This part holds a drive wheel's two bearings on the swing arm of a delivery robot. Measure from the arm's outer face (0), outward along the wheel's axis.

- Arm: round, radius 41, with a 36 mm bore. Four 5.5 mm holes at 45° on a 70 mm circle lead to M5 threads in the gearhead behind.
- Bearings: two 6002 (15 × 32 × 9), at 20 to 29 and 35 to 44. Their inner rings are tight on the axle. The outer rings must slide in, then stay put.
- A 26 mm coupling turns inside, up to 14.
- A 20 mm spacer runs from 44 to the wheel's web at 50.
- The dished wheel surrounds all this from 14 outward, 120 mm across inside.

The worst load is 330 N across the axis at 34. Floors are wet and hairy. We need 200 a year.

Both bearings must line up with the gearhead, so I turn spigot, flange face and bearing seat in one chucking, from 6061-T6. The spigot is 35.96 mm across and 3 mm long, and centres the part in the arm's bore.

The seat is 32 H7, because the outer rings stand still and have to slide in. It runs straight through from the arm's side, which also leaves 3 mm round the coupling. A lip at 44 stops the bearings outward and a circlip at 20 holds them inward.

The lip's mouth is 26 mm, 3 mm clear of the spacer all round. Hair and water pass through that gap, and a plain 6002 is open. So both bearings must be 6002-2RS, the same size with a rubber seal on each side, and hair wound round the spacer has to be cut away whenever the wheel is off. The barrel ends at 47, 3 mm short of the web.

At the barrel's root, 330 × 28 / 4,820 gives about 2 MPa, so strength doesn't set the 5 mm wall. The 6 mm flange carries the heads of the four M5 screws.

CAD program (OpenSCAD, mm):

```openscad
// Bearing housing.

$fn = 180;

LEAD_IN = 0.5;
CLEAR_5 = 5.5;  // ISO 273 medium
GEAR_PCD = 70;
GEAR_PILOT = 36;
PILOT_L = 3;
SWING_R = 41;
BEARING_D = 32;
BEARING_W = 9;
HOUSING_SEAT = BEARING_D;
FLANGE_T = 6;
BARREL_D = 42;
BARREL_L = 47;
MOUTH_D = 26;
SPACER_L = 6;
BEARING_Z = [20, 20 + BEARING_W + SPACER_L];  // from the housing's flange
CIRCLIP_GROOVE = 33.7;  // DIN 472
CIRCLIP_T = 1.2;
FILLET_R = 2;
eps = 0.01;

seat_end = BEARING_Z[1] + BEARING_W;
pilot_r = GEAR_PILOT / 2 - 0.02;

// A closed outline of [radius, height] points, revolved about z.
module body() {
    rotate_extrude()
        polygon(concat(
            [
                [HOUSING_SEAT / 2 + LEAD_IN, -PILOT_L],
                [pilot_r - LEAD_IN, -PILOT_L],
                [pilot_r, -PILOT_L + LEAD_IN],
                [pilot_r, 0],
                [SWING_R, 0],
                [SWING_R, FLANGE_T - LEAD_IN],
                [SWING_R - LEAD_IN, FLANGE_T]
            ],
            // fillet between flange and barrel
            [for (i = [0:24]) let (a = 270 - i * 90 / 24)
                [BARREL_D / 2 + FILLET_R + FILLET_R * cos(a),
                 FLANGE_T + FILLET_R + FILLET_R * sin(a)]],
            [
                [BARREL_D / 2, BARREL_L - LEAD_IN],
                [BARREL_D / 2 - LEAD_IN, BARREL_L],
                [MOUTH_D / 2, BARREL_L],
                [MOUTH_D / 2, seat_end],
                [HOUSING_SEAT / 2, seat_end],
                [HOUSING_SEAT / 2, -PILOT_L + LEAD_IN]
            ]
        ));
}

module circlip_groove() {
    translate([0, 0, BEARING_Z[0] - CIRCLIP_T - 0.1])
        cylinder(d = CIRCLIP_GROOVE, h = CIRCLIP_T + 0.1);
}

module gear_holes() {
    for (a = [45:90:315])
        rotate([0, 0, a])
            translate([GEAR_PCD / 2, 0, -eps])
                cylinder(d = CLEAR_5, h = FLANGE_T + 2 * eps);
}

difference() {
    body();
    circlip_groove();
    gear_holes();
}
```
